Design the front half of a three-pole breaker's insulating case (690 V, 65 kA). It shuts arc gas at 6 bar off from the mechanism. 3,000 a year, indoors. Millimetres: x from the middle pole, y behind the mechanism's seat, z above the floor. Poles: x=0, ±115.

- Rear half: y=64; M6 bolts, x=±57.5/±172.5, z=80/310.
- Contact cages: 10 mm journals, y=64, z=112; noses 20.2 wide swing outside radius 87.1, drawn by links through the front wall.
- Mechanism: M6, x=±57.5, z=129/268/294; foot 70 wide, to y=32, z=72–112, with a tie rod 83 long at y=23, z=88.
- Earth bond: tip of an M6 screw, x=−72.5, z=129, to y=2.5.
- Shaft bearings: M5, x as bolts, z=213/247; the shaft's pole cranks turn about y=−18, z=230, reach 40 and dip into the front wall with the links.
- Arc chutes: M5 downward, pole ±24, y=8, z=349.
- Lifting arms: M8, x=±179.2, y=24, z=177.
- Cover: M6, x=±172.5, z=57/341; x=57.5, z=343.
- Trip unit: M6, x=−125/−89, z=110; x=−107, z=285.
- Control sockets: M4, x=0/±111, each ±41.5, z=332.
- Switches: M5, x=172.5, z=268/294.
- Connector tabs, pushed back: y=8, x=±171.5–195.5, z≥353.
- Sensor wires: pole −29, z=52.
- Ramp underneath: x=51–54, z≤53.

One wall must insulate, hold gas and carry the mechanism, so the half is compression moulded in SMC with 0.5° of draft. Three cells open to the rear and the top. The front wall is mostly 8 mm thick, the partitions 12 mm at the joint and 19 mm round bolts and pivots.

The pivots are half bores of 10.2 mm in the joint, so the cages are laid in before the rear half closes them. Tongues 4 mm thick and 6 mm high, with 11 mm spigots round the bolts, align the halves and lengthen the creepage path between poles to 23 mm; above the tongues, in the top 4 mm of the joint, it stays 12 mm, and round their lower ends, level with the cells' floor, it is 14 mm.

Each link passes a collar 21.4 mm wide. Its sill is an arc of 86.5 mm radius, so the cage's nose runs 0.6 mm clear and little gas escapes.

A pocket takes the mechanism's foot. Twenty-two holes take steel inserts for mechanism, bearings, chutes and arms; lighter parts screw straight into the SMC. Two horns on top push the connector tabs.

The part in build123d (millimetres):

```python
"""Front case. The mechanism's seat, the brief's y = 0, is y = 126 here."""

from math import acos, atan2, cos, degrees, radians, sin
from build123d import *

def polar(radius, angle):
    return Vector(radius * cos(radians(angle)), radius * sin(radians(angle)))


def heading(way):
    return degrees(atan2(way.Y, way.X))


SIDES = (1, -1)
BACK = (0, 1, 0)
DOWN = (0, 0, -1)
ORIGIN = Vector(0, 0)
DRAFT = 0.5
PITCH, RUN_OUT = {3: 0.5, 4: 0.7, 5: 0.8, 6: 1, 8: 1.25, 10: 1.5, 12: 1.75}, 2.5  # pitches of plain hole under a thread
POLE_PITCH = 115
POLES = (-POLE_PITCH, 0, POLE_PITCH)
PARTITIONS = tuple(k * POLE_PITCH for k in (-1.5, -0.5, 0.5, 1.5))
SHEET = 3
LUGS = [Vector(y, 177) for y in (60, 230)]
ARM_SCREW = Vector(150, LUGS[0].Y)
ARM_WIDE = 30
LEDGE_Z = 262
CROSSBAR_Z = 363
BLOCK_Y = 111
BLOCK_X = (-111, 0, 111)
SOCKET_SCREW = (41.5, 332)
CROSSBAR_FOLD = 20  # behind the blocks' middle
EARTH_X = PARTITIONS[1]
BOND_X = EARTH_X - 15
RAMP_X = 51
CASE_FRONT, CASE_SPLIT, CASE_BACK, CASE_WALL, CASE_LEDGE = 126, 190, 255, 8, 16
CASE_HALF, CASE_LOW, CASE_TOP, CELL_HALF = 180, 46, 349, 51.5
CASE_BOLTS = [(x, z) for x in PARTITIONS for z in (80, 310)]
TONGUE_T, TONGUE_HIGH, BOLT_SPIGOT, BOSS_HALF, CAGE_JOURNAL, CAGE_GUIDE = 4, 6, 11, 10, (47.3, 53), (197, 205)
COLLAR_Y, CHANNEL_HALF, CHANNEL_Z, CHANNEL_RISE, SILL_R = 143.5, 10.7, (168, 223.5), 14, 86.5  # the passage of a pole's link; its sill is an arc about the cage's pivot
HORN_X, HORN_Y, HORN_TOP = (171.5, 177.5), BLOCK_Y + CROSSBAR_FOLD + SHEET, CROSSBAR_Z - SHEET  # two horns on its top take the crossbar along
INSERTS = {5: (8, 12), 6: (10, 15), 8: (12, 18)}  # outer thread and length of the steel inserts
SQUARE_NUT, NUT_SEAT = (10, 5), CASE_FRONT + CASE_WALL
CT_COIL = 56
CT_PIN_D = 2
CT_PINS = [(-(CT_COIL + CT_PIN_D) / 2, s * 29) for s in SIDES]
CT_DUCTS = [(x + CT_PINS[0][0], CASE_LOW + 6) for x in POLES]
LUG_SEAT = CASE_HALF - 0.8
LUG_TAPPED = 20
PILLAR_THREAD = 12
CHUTE_SCREW_X, CHUTE_SCREW_Y = (24, -24), (CASE_FRONT + CASE_LEDGE / 2, CASE_BACK - CASE_LEDGE / 2)
COVER_SCREWS = [(PARTITIONS[0], 341), (PARTITIONS[2], 343), (PARTITIONS[3], 341), (PARTITIONS[0], 57), (PARTITIONS[3], 57)]
TRIP_X = -107
TRIP_PILLARS = [(TRIP_X - 18, 110), (TRIP_X + 18, 110), (TRIP_X, 285)]
PLATE_SCREW_Z = (129, 268)
DECK_SCREW_Z = 294
POLE_SHAFT = Vector(108, 230)
SEAT_ROD = Vector(149, 88)
BEARING_SCREW = 17
BEARING_SCREWS = [(x, POLE_SHAFT.Y + s * BEARING_SCREW) for x in PARTITIONS for s in SIDES]
FRAME_SCREWS = [(x, z) for x in PARTITIONS[1:3] for z in (*PLATE_SCREW_Z, DECK_SCREW_Z)]
AUX_SCREW_Z = (268, 294)
CAGE_AT = Vector(CASE_SPLIT, 112)
CAGE_HALF = 33


def core_size(d):
    """The tap drill of a metric thread."""
    return round(d - PITCH[d] + 0.01, 1)


def belt(*wheels):
    """The outline that runs anticlockwise round circles (centre, radius). A negative radius is a hollow, 0 a corner."""
    wheels = [(Vector(centre), radius) for centre, radius in wheels]
    pairs = list(zip(wheels, wheels[1:] + wheels[:1]))
    normals = [heading(b - a) - degrees(acos((ra - rb) / (b - a).length)) for (a, ra), (b, rb) in pairs]
    with BuildSketch() as sketch:
        with BuildLine():
            for k, ((a, ra), (b, rb)) in enumerate(pairs):
                come, go = normals[k - 1], normals[k]
                if ra:
                    turn = (go - come) % 360 if ra > 0 else -((come - go) % 360)
                    ThreePointArc(a + polar(ra, come), a + polar(ra, come + turn / 2), a + polar(ra, go))
                Line(a + polar(ra, go), b + polar(rb, go))
        make_face()
    return sketch.sketch


def outline(*corners, r=0):
    """A polygon of corners (u, v), rounded by r, or (u, v, radius)."""
    points, wheels = [Vector(*tuple(c)[:2]) for c in corners], []
    for k, corner in enumerate(corners):
        radius = corner[2] if isinstance(corner, tuple) and len(corner) > 2 else r
        come, go = heading(points[k] - points[k - 1]), heading(points[(k + 1) % len(points)] - points[k])
        turn = (go - come + 180) % 360 - 180
        radius = radius if turn > 0 else -radius
        wheels.append((points[k] + polar(radius / cos(radians(turn / 2)), come + turn / 2 + 90), radius))
    return belt(*wheels)


def about(middle, half):
    return middle - half, middle + half


def window(us, vs, r=0):
    (u0, u1), (v0, v1) = sorted(us), sorted(vs)
    return outline((u0, v0), (u1, v0), (u1, v1), (u0, v1), r=r)


def discs(d, *centres):
    with BuildSketch() as sketch:
        with Locations(*centres):
            Circle(d / 2)
    return sketch.sketch


def layer(sketch, z0, z1, draft=0, mode=Mode.ADD, plane=Plane.XY):
    """Extrudes a sketch, or a list of them, from z0 to z1 over a plane; with draft it narrows on the way."""
    faces = [face.moved(plane.offset(z0).location) for one in (sketch if isinstance(sketch, list) else [sketch]) for face in one.faces()]
    extrude([face if z1 > z0 else -face for face in faces], abs(z1 - z0), taper=draft, mode=mode)


def pocket(sketch, z0, z1, draft=0, plane=Plane.XY):
    layer(sketch, z0, z1, draft, Mode.SUBTRACT, plane)


def pad(sketch, y0, y1, draft=DRAFT):
    """A sketch of the front view, drawn from y0 to y1."""
    layer(sketch, -y0, -y1, draft, plane=Plane.XZ)


def core(sketch, y0, y1, draft=DRAFT):
    pocket(sketch, -y0, -y1, draft, Plane.XZ)


def tapped(d, way, depth, *mouths):
    """Blind tapped holes."""
    for size, deep in ((d, depth), (core_size(d), depth + RUN_OUT * PITCH[d])):
        extrude([Plane(mouth, z_dir=way) * discs(size, ORIGIN).face() for mouth in mouths], deep, mode=Mode.SUBTRACT)


def case_half(face):
    """Three pole cells from the parting to the outer face at y = face, open at the top for the arc chutes. The walls are thicker round bolts and pivots,
    and ribs beside each cage take the force between the poles in a short circuit."""
    way = 1 if face > CASE_SPLIT else -1
    inside = face - way * CASE_WALL
    pad(window(about(0, CASE_HALF), (CASE_LOW, CASE_TOP), 3), CASE_SPLIT, face)
    add(pole_cells(face), mode=Mode.SUBTRACT)
    core([window(about(x, CELL_HALF - 1), (CASE_LOW + 13, 324), 4) for x in POLES], face - way * CASE_LEDGE, inside)
    boss = POLE_PITCH / 2 - BOSS_HALF
    pad([window((x + s * reach, x + s * (CELL_HALF + 2)), zs) for x in POLES for s in SIDES for reach, zs in ((boss, (70, 122)), (boss, (300, 320)), (CAGE_HALF + 0.1, CAGE_GUIDE))], inside, CASE_SPLIT)


def case_tongues(play):
    """Along each wall and round each bolt. They locate the halves, and lengthen the way from pole to pole across them to 23; above their tops it stays 12, and round their lower ends it is 14."""
    with BuildSketch() as tongues:
        add([window(about(x, TONGUE_T / 2 + play), (CASE_LOW + 12 - play, CASE_TOP - 4 + play), 1) for x in PARTITIONS])
        add(discs(BOLT_SPIGOT + play, *CASE_BOLTS))
    return tongues.sketch


def link_passage(half, low, high, y0, sill=0):
    """From the collar's mouth to y0, its roof rising over the pole crank."""
    long = COLLAR_Y - y0
    with BuildPart() as passage:
        pad([window(about(x, half), (low, high + 2 * CHANNEL_RISE)) for x in POLES], COLLAR_Y, y0, -DRAFT)
        roof = high + CHANNEL_RISE * long / (COLLAR_Y - CASE_FRONT)
        pocket(outline((y0, roof), (COLLAR_Y, high), (COLLAR_Y, CASE_TOP), (y0, CASE_TOP)), -CASE_HALF, CASE_HALF, plane=Plane.YZ)
        if sill:
            pocket(discs(2 * sill, CAGE_AT), -CASE_HALF, CASE_HALF, plane=Plane.YZ)
    return passage.part


def arm_seats():
    with BuildPart() as seats:
        for s in SIDES:
            layer(window((CASE_FRONT, LUGS[1].X + 12), (ARM_SCREW.Y - ARM_WIDE / 2 - 0.3, LEDGE_Z)), s * LUG_SEAT, s * (LUG_SEAT + 30), plane=Plane.YZ)
    return seats.part


def pole_cells(face):
    with BuildPart() as cells:
        pad([window(about(x, CELL_HALF), (CASE_LOW + 12, CASE_TOP + 10), 4) for x in POLES], CASE_SPLIT, face + (CASE_LEDGE if face < CASE_SPLIT else -CASE_LEDGE))
    return cells.part


def horn_flats():
    """The room behind each horn, which is drawn to the back."""
    with BuildPart() as flats:
        pad([window((s * (HORN_X[0] - 0.8), s * (CASE_HALF + 2)), (CASE_TOP - 1.5, HORN_TOP + 2)) for s in SIDES], CASE_SPLIT, HORN_Y)
    return flats.part


def case_seats(face, lug, chute_y):
    """The cages' half bearings, the ducts for the transformers' leads, the trip ramp's groove, and the seats of two lug arms and three chutes."""
    for x in POLES:
        pocket(discs(10.2, CAGE_AT), *about(x, CAGE_JOURNAL[1] + 0.7), plane=Plane.YZ)
    tapped(INSERTS[5][0], DOWN, 14, *[(x + u, chute_y, CASE_TOP) for x in POLES for u in CHUTE_SCREW_X])
    core(discs(7, *CT_DUCTS), face, CASE_SPLIT)
    core(window(about(RAMP_X + SHEET / 2, 4), (CASE_LOW - 5, CASE_LOW + 9), 1.5), face, CASE_SPLIT)
    core([window((s * (LUG_SEAT - 24), s * (LUG_SEAT - 7)), about(lug.Y, 5.5), 2) for s in SIDES], face, face + (11 if face < CASE_SPLIT else -11))
    add(arm_seats(), mode=Mode.SUBTRACT)
    for s in SIDES:
        tapped(INSERTS[8][0], (-s, 0, 0), LUG_TAPPED, (s * LUG_SEAT, lug.X, lug.Y))


def lug_bosses(lug):
    return [window((s * (LUG_SEAT - 30), s * (CASE_HALF - 6)), about(lug.Y, 12.5), 3) for s in SIDES]


inside = CASE_FRONT + CASE_WALL
with BuildPart() as case:
    case_half(CASE_FRONT)
    pad(window(about(0, 43), (CASE_LOW + 6, 126), 6), inside, 167)  # houses the foot of the closing spring
    pad(window(about(0, CELL_HALF + 2), about(SEAT_ROD.Y, 14), 2), inside, 165)
    core(window(about(0, 37.5), (60, 120), 2), CASE_FRONT, 161)
    core(window(about(0, 48), about(SEAT_ROD.Y, 8), 2), CASE_FRONT, 158)
    core([window(about(x, 4), (91, 116), 3) for x in PARTITIONS[1:3]], CASE_FRONT, 167)
    pad(discs(13, *TRIP_PILLARS), inside, CASE_FRONT + PILLAR_THREAD + 8)
    pad(lug_bosses(ARM_SCREW), inside, ARM_SCREW.X + 12)
    pad([window(about(x, BOSS_HALF - 0.1), zs, 3) for x in PARTITIONS[1:3] for zs in ((118, PLATE_SCREW_Z[0] + 10), (CAGE_GUIDE[0] + 2, DECK_SCREW_Z + 12))], inside, CASE_FRONT + 28)
    pad([window((s * (PARTITIONS[3] - BOSS_HALF + 1), s * PARTITIONS[3]), (CAGE_GUIDE[0] + 2, POLE_SHAFT.Y + BEARING_SCREW + 9), 3) for s in SIDES], inside, CASE_FRONT + 25)
    # a collar round each pole's link, which the cage's nose plugs from the parting of the arcing tips to fully open
    add(link_passage(CHANNEL_HALF + 4.5, CHANNEL_Z[0] + 5, CHANNEL_Z[1] + 5.5, inside))
    add(link_passage(CHANNEL_HALF, *CHANNEL_Z, CASE_FRONT, SILL_R), mode=Mode.SUBTRACT)
    pad(case_tongues(0), CASE_SPLIT, CASE_SPLIT + TONGUE_HIGH)
    pad([window([s * x for x in HORN_X], (CASE_TOP - 3, HORN_TOP), 1) for s in SIDES], HORN_Y, CASE_FRONT)
    add(horn_flats(), mode=Mode.SUBTRACT)
    case_seats(CASE_FRONT, ARM_SCREW, CHUTE_SCREW_Y[0])
    core([window(about(x, SQUARE_NUT[0] / 2 + 0.25), about(z, SQUARE_NUT[0] / 2 + 0.25), 0.6) for x, z in CASE_BOLTS], CASE_FRONT, NUT_SEAT)
    core(discs(7.7, *CASE_BOLTS), CASE_SPLIT + TONGUE_HIGH, NUT_SEAT)
    core(discs(9, (BOND_X, PLATE_SCREW_Z[0])), CASE_FRONT, CASE_FRONT + 3.5, 5)  # clears the tip of the earth bond's screw
    tapped(6, BACK, PILLAR_THREAD + 1.5, *[(x, CASE_FRONT, z) for x, z in COVER_SCREWS + TRIP_PILLARS])
    tapped(INSERTS[6][0], BACK, 17, *[(x, CASE_FRONT, z) for x, z in FRAME_SCREWS])
    tapped(INSERTS[5][0], BACK, 15, *[(x, CASE_FRONT, z) for x, z in BEARING_SCREWS])
    tapped(5, BACK, 16, *[(PARTITIONS[3], CASE_FRONT, z) for z in AUX_SCREW_Z])
    tapped(4, BACK, 10, *[(x + s * SOCKET_SCREW[0], CASE_FRONT, SOCKET_SCREW[1]) for x in BLOCK_X for s in SIDES])

result = case.part
```
